Please design the front half of a toy grabber's head. Datum: jaw pivot axis, x toward the handle, z up from the joint with the back half.

- Back half: a 6 mm post, bored for a 3 mm rivet, ends at z = 8.8. Bosses, 5.2 mm across and bored for 2.6 mm tapping screws, pass the joint by 1.2 mm at (19.5, ±16) and by 2.6 mm at (53, 0).
- Jaws: 31 mm hubs turn on the post, up to z = 7.5. Open, their backs stand at x = 7.7.
- Slider: 19.6 mm wide, top at z = 5, between x = 13 and 43.6. A 6.5 mm spring follows it at y = 4.5. The slider's 2 mm pull rod runs through the spring and on inside the tube, at y = 4.5 and z = 0.
- Flat tube: 22 × 12 mm, 4 mm corners, from x = 45.5. A 1.7 mm flange precedes it. It has a 7.9 mm hole at x = 53.

Loads: 150 N tube thrust; 300 N slider side push if one jaw jams; 67 N pull. Stay below z = 15. 200,000 a year.

Everything this half must hold can be reached from the joint face, so it is one ABS moulding without slides, with 1.7 mm walls.

The nose's underside stands at z = 7.8, 0.3 mm above the hubs. A collar in it has a 1 mm deep socket whose floor meets the post at 8.8 mm. The rivet therefore clamps post and shell and can't pinch the jaws.

Guide ribs stand 20 mm apart, 0.2 mm clear of the slider on each side. Short ribs tie them to the outer walls against the side push; the 300 N case is to be tested. Pads and a rail at z = 5.2 keep the slider down.

A shoulder at x = 43.7 takes the tube's thrust through the flange. Behind it, lands at 45° bite the tube's corners by 0.04 mm. The neck stands 0.2 mm back from the joint so that its screw can draw them tight. The screw's boss enters the 7.9 mm hole and resists the pull.

The raised bands reach z = 13.6.

The part in CadQuery (millimetres):

```python
"""Head front."""

from math import radians, sqrt, tan
import cadquery as cq

DRAFT = 1.5
SLIGHT_DRAFT = 1
RIB_DRAFT = 0.5
WALL = 1.7
RIB = 1
RUN, FLOAT = 0.2, 0.3  # play of guided and of free moulded faces
SCREW_D, SCREW_RECESS = 2.6, 5.3
SPIGOT, SEAT_FLOOR, BOSS_WALL = 1.2, 1.8, 1.15
SHAFT_SPIGOT = 3  # thread bosses inside the shaft reach this far past the middle, less the clamp's gap; the seat bosses stop short of it, clear of the rod
RIVET_HEAD_HIGH = 1.2
RIVET_HOLE = 3.2
HEAD_FRONT, HEAD_BACK = 8, 60.5
BARREL, NECK = (22.5, 13, 6.5), (15, 10, 4)
HEAD_ROWS = [(HEAD_FRONT, 19, 11.5, 4.5), (12.5, *BARREL), (29.5, *BARREL), (49, *NECK), (HEAD_BACK, *NECK)]
HEAD_BANDS, BAND_WIDE, BAND_HIGH = [(14.5, *BARREL), (24.5, *BARREL), (58.5, *NECK)], 3, 0.6
NOSE_TIP, NOSE_ROOT, NOSE_TOP, NOSE_EDGE = (-10, 5, 5), (11, 16.5), 11, 1
ROLL_RECESS_D, RIVET_SEAT = 6, NOSE_TOP - RIVET_HEAD_HIGH
HEAD_SCREWS, NECK_SCREW = [(19.5, side * 16) for side in (1, -1)], (53, 0)
MOUTH_HALF, HEAD_CRADLE = 14.8, 47
GUIDE_START, RAIL_START, GUIDE_PADS, GUIDE_PAD_WIDE = 13.5, 16.5, [19.5 + 6 * k for k in range(4)], 3
JAW_HALF = 7.5
HUB_R = 15.5
HUB_BOSS_D = 8.8
POST_D = 6
POST_SUNK = 1
SLIDER_HALF_WIDE, SLIDER_HALF_HIGH, SLIDER_WALL = 9.8, 3.5, 1.5
ROD_Y = 4.5
SEAT_FLANGE = 1.7
SHAFT_WIDE, SHAFT_THICK, SHAFT_CORNER = 22, 12, 4
SHAFT_PLAY = 0.2
SHAFT_END_PLAY = 0.1
NECK_HOLE_AT = 7.5
CRADLE_THICK, CRADLE_GAP = 1.4, 9
CLAMP_GAP, CRUSH = 0.4, 0.04  # draw that is left for a thin shaft, and the lands' bite as drawn
NECK_SPLIT = 29.5
LOOP_TOP = 36
LOOP_BOTTOM = -43.5
NOSE_UNDER = JAW_HALF + FLOAT
SLIDER_TOP = SLIDER_HALF_HIGH + SLIDER_WALL
SHAFT_X = NECK_SCREW[0] - NECK_HOLE_AT
SPRING_SEAT = SHAFT_X - SEAT_FLANGE


def drafted(x0, x1, y0, y1, z0, z1, angle=DRAFT):
    """A block on the strip at z0 that narrows by the angle toward z1."""
    grow = 0
    if angle < 0:  # drawn from its wide end
        grow = abs(z1 - z0) * tan(radians(-angle))
        z0, z1, angle = z1, z0, -angle
    return (
        cq.Workplane("XY", origin=((x0 + x1) / 2, (y0 + y1) / 2, z0))
        .rect(abs(x1 - x0) + 2 * grow, abs(y1 - y0) + 2 * grow)
        .extrude(z1 - z0, taper=angle)
    )


def rib(x0, x1, y0, y1, tip, root):
    """A rib that thickens from its tip toward the wall that carries it."""
    return drafted(x0, x1, y0, y1, tip, root, -RIB_DRAFT)


def turned(*profile):
    """A round body on the z axis through (radius, z)."""
    return (
        cq.Workplane("XZ")
        .polyline([(0, profile[0][1]), *profile, (0, profile[-1][1])])
        .close()
        .revolve(360, (0, 0, 0), (0, 1, 0))
    )


def lean(height):
    return abs(height) * tan(radians(RIB_DRAFT))


def post(d, tip, root):
    """A drafted post, d across at its tip."""
    return turned((d / 2, tip), (d / 2 + lean(root - tip), root))


def seat_boss(top, spigot=SPIGOT):
    """The boss round a screw's recess."""
    return post(SCREW_RECESS + 2 * BOSS_WALL, spigot - SPIGOT, top)


def screw_recess(top, spigot=SPIGOT):
    seat = spigot + SEAT_FLOOR
    return turned((SCREW_RECESS / 2, seat), (SCREW_RECESS / 2 + lean(top + 1 - seat), top + 1))


def screw_socket(spigot=SPIGOT):
    """The socket for the other shell's spigot, and the screw's clearance hole."""
    r, mouth, clear = SCREW_D + RUN / 2, spigot - SPIGOT, (SCREW_D + FLOAT) / 2
    return turned((r + RUN, mouth), (r, mouth + RUN), (r, spigot), (clear, spigot), (clear, spigot + SEAT_FLOOR))


def shaft_socket(x0, x1):
    """The shaft's room in a mouth and a cradle; a land at 45 degrees stands across each corner."""
    lands = (SHAFT_WIDE + SHAFT_THICK - 4 * SHAFT_CORNER) / sqrt(2) + 2 * (SHAFT_CORNER - CRUSH)
    diamond = (
        cq.Workplane("YZ", origin=(x0, 0, 0))
        .transformed(rotate=(0, 0, 45))
        .rect(lands, lands)
        .extrude(x1 - x0)
    )
    return (
        cq.Workplane("YZ", origin=(x0, 0, 0))
        .rect(SHAFT_WIDE + 2 * SHAFT_PLAY, SHAFT_THICK + 2 * SHAFT_PLAY)
        .extrude(x1 - x0)
        .edges("|X")
        .fillet(SHAFT_CORNER + SHAFT_PLAY)
        .intersect(diamond)
    )


def clamp_split(x0, x1):
    """One shell's half of a clamp's gap."""
    return cq.Workplane("XY", origin=((x0 + x1) / 2, (LOOP_BOTTOM + LOOP_TOP) / 2, 0)).box(
        x1 - x0, LOOP_TOP - LOOP_BOTTOM, CLAMP_GAP
    )


def head_loft(rows, grow=0.0):
    """A half body through rows, grown all round; its sides lean in by the draft."""
    sections = []
    for x, wide, high, radius in rows:
        wide, high, radius = wide + grow, high + grow, radius + grow
        top = wide - high * tan(radians(DRAFT))
        section = cq.Wire.makePolygon([(x, -wide, 0), (x, wide, 0), (x, top, high), (x, -top, high)], close=True)
        sections.append(section.fillet2D(radius, [v for v in section.Vertices() if v.Z > high / 2]))
    return cq.Workplane(obj=cq.Solid.makeLoft(sections, True))


def band(x, section, wide, high):
    """A raised band round a half body of that section."""
    steps = [(-wide / 2, -RUN), (high - wide / 2, high), (wide / 2 - high, high), (wide / 2, -RUN)]
    return head_loft([(x + along, *(size + out for size in section)) for along, out in steps])


def nose_outline():
    (tip_x, tip_y, radius), (root_x, root_y) = NOSE_TIP, NOSE_ROOT
    wire = cq.Wire.makePolygon(
        [(tip_x, -tip_y, 0), (root_x, -root_y, 0), (root_x, root_y, 0), (tip_x, tip_y, 0)], close=True
    )
    return wire.fillet2D(radius, [v for v in wire.Vertices() if v.X < 0])


def head_skin():
    wide, high, _ = BARREL
    skin = head_loft(HEAD_ROWS).intersect(
        drafted(HEAD_FRONT, HEAD_BACK, -2 * wide, 2 * wide, 0, 2 * high, SLIGHT_DRAFT)
    )
    for x, *section in HEAD_BANDS:
        skin = skin.union(band(x, section, BAND_WIDE, BAND_HIGH))
    nose = (
        cq.Workplane(obj=nose_outline())
        .toPending()
        .extrude(NOSE_TOP, taper=DRAFT)
        .faces(">Z")
        .edges()
        .fillet(NOSE_EDGE)
    )
    return skin.union(nose)


wide, top, _ = BARREL
neck_top = NECK[1]
guide, rail = SLIDER_HALF_WIDE + RUN, SLIDER_TOP + RUN
shoulder, post_tip = SPRING_SEAT - SHAFT_END_PLAY, NOSE_UNDER + POST_SUNK

nose_hollow = (
    cq.Workplane(obj=nose_outline().offset2D(-WALL)[0]).toPending().extrude(NOSE_TOP - WALL, taper=DRAFT)
)
room = (
    head_loft(HEAD_ROWS, -WALL)
    .intersect(drafted(HEAD_FRONT + WALL, HEAD_BACK - WALL, -wide, wide, 0, top, SLIGHT_DRAFT))
    .union(nose_hollow)
)

# The shaft's shoulder, slider guides with their pads and buttresses, and a rail over the spring
room = room.cut(rib(shoulder - WALL, shoulder, -wide, wide, 0, top))
room = room.cut(rib(RAIL_START, shoulder - 1, ROD_Y - RIB / 2, ROD_Y + RIB / 2, rail, top))
for side in (1, -1):
    room = room.cut(rib(GUIDE_START, shoulder - 1, side * guide, side * (guide + RIB), 0, top))
    for x in GUIDE_PADS:
        room = room.cut(
            rib(x - RIB / 2, x + RIB / 2, side * (guide - GUIDE_PAD_WIDE), side * (guide + RIB / 2), rail, top)
        )
    for x in (GUIDE_START + RIB / 2, *GUIDE_PADS[1:]):
        room = room.cut(rib(x - RIB / 2, x + RIB / 2, side * (guide + RIB / 2), side * wide, 0, top))
    # Two ribs on which the corners of the shaft lie
    room = room.cut(
        rib(
            HEAD_CRADLE - CRADLE_THICK / 2,
            HEAD_CRADLE + CRADLE_THICK / 2,
            side * CRADLE_GAP / 2,
            side * wide,
            0,
            top,
        )
    )
for x, y in HEAD_SCREWS:
    # A rib through the boss, which joins it to the walls on either side
    reach = abs(y) - guide - RIB / 2
    room = room.cut(rib(x - RIB / 2, x + RIB / 2, y - reach, y + reach, 0, top))
    room = room.cut(seat_boss(top).translate((x, y, 0)))

shell = head_skin().cut(room)
# The nose stands over the jaws' hubs, which reach into the mouth
shell = shell.cut(drafted(-2 * HUB_R, HEAD_FRONT, -2 * wide, 2 * wide, 0, NOSE_UNDER, -SLIGHT_DRAFT))
shell = shell.cut(drafted(0, HEAD_FRONT + 2 * WALL, -MOUTH_HALF, MOUTH_HALF, 0, NOSE_UNDER))
shell = shell.cut(shaft_socket(SHAFT_X, HEAD_BACK + 1)).cut(clamp_split(NECK_SPLIT, HEAD_BACK + 1))
shell = shell.cut(drafted(shoulder - 2 * WALL, SHAFT_X, -guide, guide, 0, rail, RIB_DRAFT))

# Both jaws turn on the back shell's post; the rivet draws its tip into a socket in the front shell's thrust collar
shell = (
    shell.union(post(HUB_BOSS_D, NOSE_UNDER, NOSE_TOP - WALL / 2))
    .cut(turned((POST_D / 2 + RUN, NOSE_UNDER), (POST_D / 2, NOSE_UNDER + RUN), (POST_D / 2, post_tip)))
    .cut(turned((RIVET_HOLE / 2 + lean(RIVET_SEAT + post_tip), -post_tip), (RIVET_HOLE / 2, RIVET_SEAT)))
    .cut(turned((ROLL_RECESS_D / 2, RIVET_SEAT), (ROLL_RECESS_D / 2 + RUN, NOSE_TOP + 1)))
)

for x, y in HEAD_SCREWS:
    shell = shell.cut(screw_recess(top).translate((x, y, 0))).cut(screw_socket().translate((x, y, 0)))
neck_at = (*NECK_SCREW, 0)
shell = (
    shell.union(seat_boss(neck_top - WALL / 2, SHAFT_SPIGOT).translate(neck_at))
    .cut(screw_recess(neck_top, SHAFT_SPIGOT).translate(neck_at))
    .cut(screw_socket(SHAFT_SPIGOT).translate(neck_at))
)

result = shell
```
